At the masthead of a ship-shaped weather vane flies a forked pennant. It streams aft and turns with the ship, so it also helps to point the bow into the wind.

- It is fixed to a round topmast, 15 mm in diameter.
- Measured from the middle height of its root, a knob begins 93 mm above, and the crow's nest's rim lies 234 mm below.
- A storm from the side presses on it with 1,500 Pa.
- From the street it should look like moving cloth, in gold.
- It must not flap, rattle or need care.

We build 20 ships a year.

Real cloth would flap and wear, so the pennant is sheet metal with a fixed wave. Its face is about 14,800 mm², so the storm pushes with 22 N, some 115 mm from the mast. That bends the 64 mm wide root with 2.6 Nm. In 1.5 mm brass the stress is about 106 MPa, against the 250 taken for it. In 1 mm copper it would be about 240 MPa, and copper yields near 150.

The blank is cut by laser with its fork, reaches 248 mm from the mast's axis and spans 97 mm in height. Three rolls in alternating directions make the wave. All bend about upright lines, so plain rolls can form them. The root is curled into a half-round hem that fits the topmast with 0.1 mm to spare and is soldered to it. An hour at 260 °C relieves the bends against season cracking.

The model, in FreeCAD:

```python
"""Main pennant."""

import math

import FreeCAD as App
import Part
from FreeCAD import Vector

FIT = 0.1
BRASS = 1.5
TOP_D = 15
PENNANT_WAVE = (BRASS, -8, [(10, 300, 22), (4, 25, -38), (4, 145, 40)])


def left(heading):
    """The unit vector to the left of a heading in degrees."""
    a = math.radians(heading)
    return Vector(-math.sin(a), math.cos(a), 0)


def cloth_section(d, t, start, rolls):
    """The middle of a sail's sheet: a hem over a rod of diameter d, then rolls. It hangs toward -y.

    Returns the start, middle and end of each arc and the tail, all as (point, heading).
    """
    radius = (d + FIT + t) / 2
    heading = start + 90
    point = left(heading) * radius
    arcs = []
    for flat, r, turn in [(0, radius, -180), *rolls]:
        point = point + left(heading - 90) * flat
        r = math.copysign(r, turn)
        centre = point + left(heading) * r
        headings = [heading, heading + turn / 2, heading + turn]
        arcs.append([(centre - left(h) * r, h) for h in headings])
        point, heading = arcs[-1][-1]
    return arcs, (point + left(heading - 90) * 20, heading)


def cloth(d, shape, outline):
    """A sail or pennant on a rod along z; outline: u along the rod, v away from it."""
    t = shape[0]
    arcs, tail = cloth_section(d, *shape)

    def side(station, offset):
        point, heading = station
        p = point + left(heading) * offset
        return Vector(p.x, p.y, -1000)

    # up one face of the sheet from the tail, round the hem's lip and back down the other
    bends = [[side(s, -t / 2) for s in reversed(arc)] for arc in reversed(arcs)]
    bends += [[side(s, t / 2) for s in arc] for arc in arcs]
    start = end = side(tail, -t / 2)
    edges = []
    for first, middle, last in bends:
        edges.append(Part.LineSegment(end, first).toShape())
        edges.append(Part.Arc(first, middle, last).toShape())
        end = last
    corner = side(tail, t / 2)
    edges.append(Part.LineSegment(end, corner).toShape())
    edges.append(Part.LineSegment(corner, start).toShape())
    sheet = Part.Face(Part.Wire(edges)).extrude(Vector(0, 0, 2000))

    points = [Vector(-100, v, u) for u, v in outline]
    blank = Part.Face(Part.makePolygon(points + points[:1])).extrude(Vector(200, 0, 0))
    return sheet.common(blank)


def main_pennant_cloth():
    outline = [(-32, TOP_D), (-32, -90), (-38, -140), (-30, -162), (-58, -248), (-7, -198), (12, -245), (34, -188), (39, -140), (30, -136), (32, TOP_D)]
    return TOP_D, PENNANT_WAVE, outline


result = cloth(*main_pennant_cloth())
Part.show(result)
```
